Hub of a driven wheel on a robot that runs along solar modules. Datum: the axle's shoulder; plus points to the axle's free end.
- Axle 15 mm, ending at +18.5, with an M6 thread in its end. Shoulder 17.5 mm across.
- Key 5 x 5 x 16 mm, centred at +9.5, standing 2 mm out of the axle.
- Polyurethane tyre, moulded on: 80 mm outside, 5 mm thick, 40 mm wide, centred on the datum.
- End cap with a spigot 61.9 mm across and 2.2 mm long, pulled on by the axle's screw.
- Chassis at -25; brush tips at +27.
- 200 N on the wheel, 7 N m peak, both directions.
- Dust, dew, sun. 1,200 a year.

Tyre and axle fix the rim at 70 mm and the bore at 15 mm; what remains is how to join them. I turn the hub from a 6061 slug in two set-ups and broach the keyway.

The web runs from the shoulder to +19, half a millimetre past the axle's end. The cap therefore presses on the web and clamps the hub to the shoulder, not on the axle. At 19 mm it also takes the whole key. Peak torque puts 933 N on the key, about 42 MPa on its 11 x 2 mm straight flank, which 6061 bears easily.

Toward the chassis the hub is hollowed to 62 mm, leaving a 4 mm rim and little weight. A shallow recess of the same diameter centres the cap.

The rim is 42 mm wide. Knurling and a groove 4 mm wide and 1 mm deep lock the tyre against turning and creeping sideways. 6061 stands dust and dew by itself.

The model, in CadQuery:

```python
"""Wheel hub. Z points to the axle's free end from the rim's face toward the chassis; the brief's datum, the axle's shoulder, lies at z = 21. The knurling under the tyre is not drawn."""

import cadquery as cq

SHAFT_D = 15
TYRE_GROOVE = (24, 28)  # keys a tyre to its hub
KEY_W = 5
KEYWAY_DEPTH = 2.3
WHEEL_W = 42
WHEEL_HUB_D = 70
WHEEL_CUP_D = 62
WHEEL_WEB = (21, 40)

rim = (
    cq.Workplane("XY")
    .circle(WHEEL_HUB_D / 2)
    .circle(WHEEL_CUP_D / 2)
    .extrude(WHEEL_W)
    .faces("<Z or >Z")
    .edges()
    .chamfer(0.5)
)

web = (
    cq.Workplane("XY", origin=(0, 0, WHEEL_WEB[0]))
    .circle(WHEEL_CUP_D / 2)
    .circle(SHAFT_D / 2)
    .extrude(WHEEL_WEB[1] - WHEEL_WEB[0])
    .faces("<Z")
    .edges(cq.selectors.RadiusNthSelector(0))
    .chamfer(0.3)
)

tyre_groove = (
    cq.Workplane("XY", origin=(0, 0, TYRE_GROOVE[0]))
    .circle(WHEEL_HUB_D / 2)
    .circle(WHEEL_HUB_D / 2 - 1)
    .extrude(TYRE_GROOVE[1] - TYRE_GROOVE[0])
)

keyway = cq.Workplane("XY", origin=(0, 0, WHEEL_WEB[0])).box(
    SHAFT_D / 2 + KEYWAY_DEPTH,
    KEY_W,
    WHEEL_WEB[1] - WHEEL_WEB[0],
    centered=(False, True, False),
)

result = rim.union(web).cut(tyre_groove).cut(keyway)
```
